A small nylon gear hangs under an aluminium bulkhead and spins at 2,880 rpm with almost no load; this part is its axle and keeps it from dropping. The bulkhead offers a blind hole, 2 mm across and 2.8 mm deep. Measured down from its face, the gear's 2.6 mm bore runs from 0.2 to 1.5 mm, then widens to a 3.6 mm room that ends at 2.3 mm on a strong encoder magnet, and the gear needs 0.2 mm of end float. 5,000 a year.

The axle ends close to a magnet. In ordinary steel it would draw the magnet up and press the gear against the bulkhead, so I use 303, which is barely magnetic and turns freely. All diameters are turned and parted in one holding.

The running part is 2.4 mm across, with 0.2 mm of play for a nylon bore that changes with damp. It is 1.5 mm long, against 1.3 mm of gear, which gives the float.

The 3.1 mm head is wider than the bore and clears the room round it by 0.25 mm. At 0.4 mm thick it stays 0.2 mm off the magnet even with the gear pushed up. Above, a 1.96 mm shank, 2.2 mm long, is bonded in the hole. The step from 2.4 mm rests on the bulkhead and sets the height, with 0.6 mm left above the shank for spare glue.

The part in build123d (millimetres):

```python
"""Idler pin."""

from build123d import *

LEAD = 0.3  # lead-in chamfer
BOND = 0.04  # play of a bonded seat
FLOOR_T = 1.2
BOARD_GAP = 2
BOARD_T = 1
BOARD_ROOM = 5.4
CODE_MAGNET_T = 1.5
CODE_POCKET = 1
CODE_GAP = 1.6
IDLER_BORE = 2.6
IDLER_PLAY = 0.2
IDLER_ROOM_H = 0.8
STUD_D, STUD_L, STUD_HEAD_D, STUD_HEAD_T = 2, 2.2, 3.1, 0.4
Z_BOARD = FLOOR_T + BOARD_GAP
Z_SLEEVE = Z_BOARD + BOARD_T
Z_CODE_MAGNET = Z_SLEEVE + CODE_GAP
Z_CODE_GEAR = Z_CODE_MAGNET + CODE_MAGNET_T - CODE_POCKET
Z_BULKHEAD = Z_SLEEVE + BOARD_ROOM
STUD_RUN = Z_BULKHEAD - (Z_CODE_GEAR + CODE_POCKET + IDLER_ROOM_H)
STUD_OUTSIDE = [
    (STUD_HEAD_D, -STUD_RUN - STUD_HEAD_T, 0), (STUD_HEAD_D, -STUD_RUN, 0),
    (IDLER_BORE - IDLER_PLAY, -STUD_RUN, 0), (IDLER_BORE - IDLER_PLAY, 0, 0),
    (STUD_D - BOND, 0, 0), (STUD_D - BOND, STUD_L, LEAD),
]


def half_section(outside, inside):
    """Half the section of a turned piece, on the XZ plane."""
    corners = outside + inside[::-1]
    with BuildSketch(Plane.XZ) as section:
        Polygon(*[(d / 2, z) for d, z, _ in corners], align=None)
        for d, z, edge in corners:
            if edge:
                chamfer(section.vertices().sort_by_distance((d / 2, z, 0))[0], edge)
    return section.sketch


with BuildPart() as pin:
    revolve(half_section(STUD_OUTSIDE, [(0, -STUD_RUN - STUD_HEAD_T, 0), (0, STUD_L, 0)]))

result = pin.part
```
